A crane-type rail for a cutting gantry needs a seat at each support point along its welded steel bearer, whose top flange is 200 mm wide. Measured from the rail's centreline, the rail's foot reaches 46 mm to each side, and a 20 mm thick clip is held down by an M12 x 35 bolt at 63 mm, over a 2.5 mm washer. At 106 mm on each side an upright lug, 20 mm thick and 40 mm along the rail, is welded on to take the clip's side screw. Wheels press down with up to 4 kN. If one of the gantry's drives stalls, a clip bolt may pull with about 19 kN. The track stands in slag and grit, and 880 seats are needed a year.

The seat must spread the wheel load, hold two threads and give both lugs a footing. A piece of S235 flat bar does all three and welds straight to the bearer, so it is sawn to 250 x 100 x 15 mm, drilled and tapped.

The lugs set the length: their outer faces lie at 116 mm and the plate ends at 125, which leaves 9 mm for a weld. It therefore overhangs the flange by 25 mm on each side.

The thread sets the thickness. Below clip and washer, 35 − 22.5 = 12.5 mm of bolt remains, so it engages fully in 15 mm and stops short of the flange. At 19 kN the thread's shear area of some 320 mm² sees about 60 MPa. The wheel load is slight: 4,000 / (92 × 100) = 0.4 MPa under the rail's foot.

The model, in CadQuery:

```python
"""Sole plate."""

import cadquery as cq

RAIL_FOOT = 92
SOLE_L = 250
SOLE_W = 100
SOLE_T = 15
CLIP_BOLT = 17

result = (
    cq.Workplane("XY")
    .box(SOLE_L, SOLE_W, SOLE_T, centered=(True, True, False))
    .faces(">Z")
    .workplane()
    .rarray(RAIL_FOOT + 2 * CLIP_BOLT, 1, 2, 1)
    .hole(12)
)
```
